This bracket carries the upper hinge pin of an oven door. Datum: the pin's axis, at the height of the door's top edge, seen from the front.

The cabinet's front is 42 mm behind the axis, and its right-hand corner 22.5 mm to the right. The bracket is held there by two M5 screws, 20 and 2 mm left of the axis and 24 mm below the door's top. The pin has an M10 x 1 thread and comes down from above; leave 2 mm over the door.

As the door turns, its rear corner sweeps to within 7.3 mm of the cabinet. The door's face is 18 mm in front of the axis. The door should fold back past 200° and must then stop before it strikes the cabinet's corner.

Worst load: 120 N forward on the pin, 3 mm below the door's top. 1,000 a year, in a laboratory.

An angle bent from one 5 mm plate joins the cabinet to the pin. S355 in its cold-forming grade takes the tight bend, and 5 mm leaves 4.5 mm for the pin's fine thread under its countersink.

The upright leg leaves 2.3 mm to the sweeping door corner. An ordinary screw head would be hit, so both screws are countersunk. Inside the bend the door's top corner passes only 0.9 mm away, so the 5 mm inside radius must not come out larger. With 120 N on the pin, the leg bends at the screws with about 2.5 N·m. Only 27.6 mm of its width is left beside the countersinks, and the stress is 22 MPa.

The plate is 50 mm wide: 32 mm to the left, to cover the screws, and 18 mm to the right. That right edge is also the door's stop. At 218° the door's face lands on it, still about 1 mm clear of the cabinet's corner. The top runs 14 mm past the pin, with its front corners rounded to 4 mm for the user's hands.

The model, in CadQuery:

```python
"""Upper hinge. The upper (1) or lower (-1) bracket. Its origin is on the pin, on the face toward the door."""

import cadquery as cq

SUNK_HEAD = 11.2
CLEAR = {3.5: 4, 4: 4.5, 5: 5.5, 6: 6.6, 8: 9, 10: 10.5}
DOOR_H = 420
PIVOT_Y = -42
HINGE_T, HINGE_GAP, HINGE_LEFT, HINGE_NOSE = 5, 2, 32, 14
HINGE_RIGHT = {1: 18, -1: 10}  # upper, lower
HINGE_LEG = 38
HINGE_SCREW_X = (-20, -2)
HINGE_SCREW_Z = 186
PIN_M = 10
PIN_SINK = 11
HINGE_Z = DOOR_H / 2 + HINGE_GAP


def folded(plane, points, t, width):
    """Bent sheet, from the plane along its normal: an L with its outer corner at the middle point; inside radius t."""
    (back, bottom), (_, top), (front, _) = points
    middle = plane.origin.x + width / 2
    return (
        cq.Workplane(plane)
        .polyline([*points, (front, top - t), (back - t, top - t), (back - t, bottom)])
        .close()
        .extrude(width)
        .edges(cq.selectors.NearestToPointSelector((middle, back - t, top - t)))
        .fillet(t)
        .edges(cq.selectors.NearestToPointSelector((middle, back, top)))
        .fillet(2 * t)
    )


way = 1

width, back = HINGE_LEFT + HINGE_RIGHT[way], -PIVOT_Y
hinge = folded(
    cq.Plane.named("YZ", origin=(-HINGE_LEFT, 0, 0)),
    [(back, -HINGE_LEG), (back, HINGE_T), (-HINGE_NOSE, HINGE_T)],
    HINGE_T,
    width,
)
hinge = hinge.edges("|Z and <Y").fillet(4)
hinge = (
    hinge.copyWorkplane(cq.Workplane("XY", origin=(0, 0, HINGE_T)))
    .pushPoints([(0, 0)])
    .cskHole(PIN_M, PIN_SINK, 90, depth=HINGE_T)
)
hinge = (
    hinge.copyWorkplane(cq.Workplane("XZ", origin=(0, back - HINGE_T, 0)))
    .pushPoints([(x, HINGE_SCREW_Z - HINGE_Z) for x in HINGE_SCREW_X])
    .cskHole(CLEAR[5], SUNK_HEAD, 90)
)
if way < 0:
    hinge = hinge.mirror("XY")

result = hinge
```
